When a breaker trips, its handle must fall to OFF and a little beyond, to reset the latch. A torsion spring round the handle's axle drives it. Angles are anticlockwise from forward, seen from the spring's side.

- It sits over a 5.2 mm journal, between the handle's collar and the side wall, which are 3.35 mm apart.
- One end bears on the rounded end of a fixed post, 0.8 mm in radius and centred 9 mm from the axle at 150°. The post reaches 1.45 mm beyond the collar.
- The other end bears on the handle's peg, 1.6 mm in diameter, 5.3 mm from the axle and 3.05 mm long beyond the collar. The peg stands at 0° when ON and goes to −82°.
- Torque toward OFF: at least 3 Nmm at −82°, and no more than 10 Nmm at ON, so that switching stays light.
- Two are used per breaker, 400,000 a year.

The torque may only fall from 10 to 3 Nmm over 82 degrees, which calls for a soft spring with much preload. I wind it from 0.4 mm spring steel wire. Fitted with the handle ON, as the program draws it, the coil has a mean diameter of 6.4 mm and about 4.3 turns. It must be wound with 165 degrees less, or it would have no preload there: 4.3 − 165 / 360 = 3.85 turns, with a mean diameter of 6.4 × 4.3 / 3.85 = 7.1 mm.

With the legs counted as about 0.2 turn, the rate is 206,000 × 0.4⁴ / (64 × 6.4 × 4.5) = 2.9 Nmm per radian. A preload of 165 degrees at ON gives about 8 Nmm, and 83 degrees remain at the end, for about 4 Nmm. Wire of 0.5 mm would be 2.4 times as stiff and give about 20 Nmm at ON, twice the limit.

ON is also where the coil is tightest. Its inside is then 6.0 mm, which leaves 0.4 mm round the journal, so it can't bind.

The coil is about 2.4 mm long and fits the 3.35 mm gap. The straight legs, about 9 and 4.2 mm long, each run 1 mm past the point where they touch their pegs, so that they don't slip off.

The part in CadQuery (millimetres):

```python
"""Handle spring, drawn as fitted with the handle ON; as wound, it has 165 degrees less of turn and a wider coil."""

from math import acos, atan2, cos, degrees, hypot, radians, sin, sqrt
import cadquery as cq


def polar(r, angle, centre=(0, 0)):
    return centre[0] + r * cos(radians(angle)), centre[1] + r * sin(radians(angle))


def heading(a, b):
    return degrees(atan2(b[1] - a[1], b[0] - a[0]))


PEG_R = 0.8
HANDLE_PEG = (5.3, 0)
CASE_PEG = polar(9, 150)
HANDLE_SPRING = (0.4, 3.2, 4, 165)
COIL_GAP = 0.07


def wire_along(edges, d):
    path = cq.Wire.assembleEdges(edges)
    profile = cq.Plane(origin=edges[0].startPoint(), xDir=(0, 0, 1), normal=edges[0].tangentAt(0))
    return cq.Workplane(profile).circle(d / 2).sweep(path, isFrenet=False, transition="transformed")


def helix(r, pitch, start, wrap):
    """Edges of about half a turn each."""
    count = round(wrap / 180)
    rise = pitch * wrap / 360 / count
    turn = cq.Wire.makeHelix(pitch, rise, r).Edges()[0]
    return [turn.moved(cq.Location((0, 0, k * rise), (0, 0, 1), start + k * wrap / count)) for k in range(count)]


def torsion_layout(spring, fixed, fixed_r, moving):
    """Start angle, wrap and both leg lengths of a spring that winds tighter as the moving peg goes anticlockwise."""
    wire, r, turns, _ = spring
    pegs = (hypot(*fixed), r + wire / 2 + fixed_r), (hypot(*moving), r + wire / 2 + PEG_R)
    (lag, first), (lead, last) = [(degrees(acos(beside / far)), sqrt(far**2 - beside**2) + 1) for far, beside in pegs]
    start = heading((0, 0), fixed) + lag
    return start, 360 * turns + (heading((0, 0), moving) - lead - start) % 360, first, last


def torsion_path(spring, *pegs):
    start, wrap, first, last = torsion_layout(spring, *pegs)
    coil = helix(spring[1], spring[0] + COIL_GAP, start, wrap)
    a, b = coil[0].startPoint(), coil[-1].endPoint()
    return [
        cq.Edge.makeLine(a - cq.Vector(*polar(first, start + 90)), a),
        *coil,
        cq.Edge.makeLine(b, b + cq.Vector(*polar(last, start + wrap + 90))),
    ]


HANDLE_LEGS = (HANDLE_SPRING, CASE_PEG, PEG_R, HANDLE_PEG)

result = wire_along(torsion_path(*HANDLE_LEGS), HANDLE_SPRING[0])
```
